A hand-held robot control with a touch screen, about 2 kg in all, needs a rear cover that also carries what it hangs by. From the middle of the lower edge, the housing's flat rim is 300 mm wide and 231 mm high; the lower corners have a 16 mm radius, and from 206 mm up the sides slope in to a crest 160 mm wide, both measured to the corners before rounding; the radius there is 24 mm at the sides and 80 mm at the crest. It takes 2.9 mm tapping screws at (±145.5, 30), (±145.5, 170) and (±50, 226.5). Two hanging pegs at (±75, 150) and two rubber feet at (±75, 48) have M5 threads facing the cover. A finger may push the screen with 50 N while the control hangs. Hands and cleaning cloths touch it daily. 20 are built a year.

The pegs and feet stand about 70 mm inside the housing's screws, so the cover has to carry the load between them. With 50 N near the screen's left or right edge, one side takes almost all of it over 70.5 mm, or up to 3.5 N m. Spread over a strip 100 mm wide and 3 mm thick, that is 24 MPa, which 5052 aluminium sheet carries with ease.

It stays a flat plate. It follows the rim's outline, so no edge stands out in the hand. The laser would leave its outer edge sharp where fingers close round it, so that edge is rounded to 1 mm all round before the plate is coated. The edge against the housing is only deburred, so that no groove gathers dirt there. Six 3.4 mm holes take the tapping screws. Four 5.5 mm holes let M5 screws pull pegs and feet on from the inside, before the cover is closed. Laser cutting makes outline and holes in one pass, a hand router with a rounding cutter takes the outer edge, and powder coating gives a surface that can be wiped.

The model, in CadQuery:

```python
"""Pendant back."""

import cadquery as cq

CLEAR = {2: 2.4, 3: 3.4, 4: 4.5, 5: 5.5, 6: 6.6, 8: 9, 10: 11, 12: 13}
BUFFER_Z = 810
PENDANT_Z, PENDANT_W, PENDANT_H = 762, 300, 231
PENDANT_BACK, PENDANT_WALL = 3, 9
PENDANT_SIDE, PENDANT_CREST = 196, 160
HOLDER_PITCH, HOLDER_HOOKS = 150, 912

PENDANT_SCREWS = [(side * (PENDANT_W - PENDANT_WALL) / 2, y) for side in (-1, 1) for y in (30, 170)] + [(side * 50, PENDANT_H - PENDANT_WALL / 2) for side in (-1, 1)]
PENDANT_HOOKS = [(side * HOLDER_PITCH / 2, HOLDER_HOOKS - PENDANT_Z) for side in (-1, 1)]
PENDANT_BUFFERS = [(x, BUFFER_Z - PENDANT_Z) for x, _ in PENDANT_HOOKS]

points = [
    (-PENDANT_W / 2, 0),
    (PENDANT_W / 2, 0),
    (PENDANT_W / 2, PENDANT_SIDE + 10),
    (PENDANT_CREST / 2, PENDANT_H),
    (-PENDANT_CREST / 2, PENDANT_H),
    (-PENDANT_W / 2, PENDANT_SIDE + 10),
]
t = PENDANT_BACK

piece = (
    cq.Workplane("XY")
    .polyline(points)
    .close()
    .extrude(t)
    .edges("|Z exc (<Y or >Y)").fillet(24)
    .edges("|Z and >Y").fillet(80)
    .edges("|Z and <Y").fillet(16)
)

# the outside, where fingers close round it; z = t lies on the housing
piece = piece.faces("<Z").edges().fillet(1)

result = (
    piece.faces(">Z")
    .workplane(origin=(0, 0, t))
    .pushPoints(PENDANT_SCREWS)
    .hole(CLEAR[3])
    .faces(">Z")
    .workplane(origin=(0, 0, t))
    .pushPoints(PENDANT_HOOKS + PENDANT_BUFFERS)
    .hole(CLEAR[5])
)
```
